- Holds the servo that moves a drone's elevator, behind a window in the port side of the tapering tail.
- Datum: the middle of the servo's case, in the plane under its mounting ears; this plane is upright and runs fore and aft.
- Servo: case 40.4 by 20 mm, reaching 26.7 mm inboard; ears 54.5 mm long with four holes on 49.5 by 10 mm. Its lead leaves at the rear end.
- Window in the skin: 58 by 23 mm, centred on the datum.
- The skin's inner face lies about 12 mm outboard of the datum plane at the front of the window and 7 mm at the rear. It curves inward towards the top.
- Load: the servo's arm pulls up to 140 N fore or aft, 22 mm outboard of the datum plane.
- The servo must come out through the window for replacement.
- Yearly need: 200.

The seat must be flat while the skin behind the window tapers and curves. A printed PA12 block takes both shapes in one piece without a tool.

Its outer face follows the skin with a 0.1 mm bond line. It is 66 by 32 mm, so a rim remains round the 58 by 23 mm window: 4 mm at the ends, 3 mm above and 6 mm below. That gives about 780 mm² of bond, and 140 N puts only 0.18 MPa of shear on it.

The seat is 9 mm thick. Screws 9.5 mm long pass the 2.5 mm ears and bite 7 mm into 1.7 mm pilot holes without breaking through. The arm's pull tips the servo with 140 × 22 / 49.5 = 62 N on each pair of screws.

The case opening is 41 by 20.6 mm, for a free fit. A 4 mm notch at its rear end lets the lead through, so the servo lifts out from outside.

The part in CadQuery (millimetres):

```python
"""Elevator servo mount.

The origin is on the servo's output axis, 10.1 mm behind the datum and in the same plane; x runs aft, y up and z outboard.
"""

import math
import cadquery as cq

GLUE = 0.1
HULL = [(160, 84, -86, 72, 0, 2.7, 2.5), (250, 95, -102, 87, 5, 3.1, 3.0), (375, 100, -114, 97, 10, 3.4, 3.2),
        (520, 100, -117, 90, 10, 3.6, 3.2), (700, 88, -101, 76, 10, 4, 3.2), (800, 78, -89, 76, 10, 4, 3.3),
        (900, 68, -76, 71, 10, 4, 3.4), (1100, 48, -53, 59, 12, 4, 3.4), (1300, 31, -32, 48, 14, 4, 3.4),
        (1500, 14, -19, 37, 12, 4, 3.4)]
NOSE_Y = HULL[0][0]
TAIL_END_Y = 1503
HULL_STATIONS = range(NOSE_Y - 50, TAIL_END_Y + 50, 50)
HULL_WALL = 1.5
SEAM_DRAFT = 0.06  # the halves lean 3.4 degrees at the seam
LINING = HULL_WALL + GLUE  # what is bonded inside the shell lies this far in
SERVO_L = 40.4
SERVO_W = 20
SERVO_AXIS = 10.1
SERVO_MID = SERVO_AXIS - SERVO_L / 2
SERVO_PITCH = (49.5, 10)
SERVO_PILOT = 1.7
SERVO_WINDOW = (58, 23)
ELEVATOR_SERVO = (22, 1283, 28)


def sin(angle):
    return math.sin(math.radians(angle))


def cos(angle):
    return math.cos(math.radians(angle))


def blend(rows, s):
    """The row at s, on curves that pass through the given rows and never overshoot them."""
    rates = [[(v - u) / (b[0] - a[0]) for u, v in zip(a, b)] for a, b in zip(rows, rows[1:])]
    slopes = [rates[0], *([2 * p * q / (p + q) if p * q > 0 else 0 for p, q in zip(a, b)] for a, b in zip(rates, rates[1:])), rates[-1]]
    if not rows[0][0] <= s < rows[-1][0]:
        end = 0 if s < rows[0][0] else -1
        return [a + p * (s - rows[end][0]) for a, p in zip(rows[end], slopes[end])]
    k = max(i for i, row in enumerate(rows) if row[0] <= s)
    h = rows[k + 1][0] - rows[k][0]
    t = (s - rows[k][0]) / h
    return [(1 + 2 * t) * (1 - t) ** 2 * a + t * (1 - t) ** 2 * h * p + t * t * (3 - 2 * t) * b + t * t * (t - 1) * h * q
            for a, b, p, q in zip(rows[k], rows[k + 1], slopes[k], slopes[k + 1])]


def curve(points):
    return cq.Edge.makeSpline(points, parameters=[float(k) for k in range(len(points))])


def hull_point(y, turn):
    _, half, keel, crown, mid, above, below = blend(HULL, y)
    c, s = abs(cos(turn)), sin(turn)
    n, high = (above, crown - mid) if s > 0 else (below, mid - keel)
    r = (c ** n + abs(s) ** n) ** (-1 / n)
    return cq.Vector(half * r * c, y, mid + (high - SEAM_DRAFT * half * r * c) * r * s)


def hull_section(y, inset=0):
    """The outline at y, inset from the skin."""
    points = []
    for k in range(-8, 9):
        turn = k * 90 / 8
        along = (hull_point(y, min(turn + 0.5, 90)) - hull_point(y, max(turn - 0.5, -90))).normalized()
        point = hull_point(y, turn) + cq.Vector(-along.z, 0, along.x) * inset
        points.append(point - along * (point.x / along.x) if abs(k) == 8 else point)
    return cq.Wire.assembleEdges([curve(points), curve([cq.Vector(-p.x, p.y, p.z) for p in reversed(points)])])


def hull(inset=0):
    return cq.Solid.makeLoft([hull_section(y, inset) for y in HULL_STATIONS])


place = cq.Location(cq.Plane(origin=ELEVATOR_SERVO, xDir=(0, 1, 0), normal=(1, 0, 0)))
servo = cq.Workplane("XY", origin=(SERVO_MID, 0, 0))

mount = (
    cq.Workplane("XY", origin=(SERVO_MID, -1.5, -9))
    .box(SERVO_WINDOW[0] + 8, SERVO_WINDOW[1] + 9, 30, centered=(True, True, False))
    .intersect(cq.Workplane(obj=hull(LINING).moved(place.inverse)))
)
mount = mount.cut(servo.rect(*SERVO_WINDOW).extrude(30).edges("|Z").fillet(2))
mount = mount.cut(servo.rect(SERVO_L + 0.6, SERVO_W + 0.6).extrude(-10))
# lets the lead through
mount = mount.cut(cq.Workplane("XY", origin=(SERVO_AXIS + 2, 0, 0)).rect(4, 4).extrude(-10))
mount = mount.cut(servo.rarray(*SERVO_PITCH, 2, 2).circle(SERVO_PILOT / 2).extrude(-10))

result = mount
```
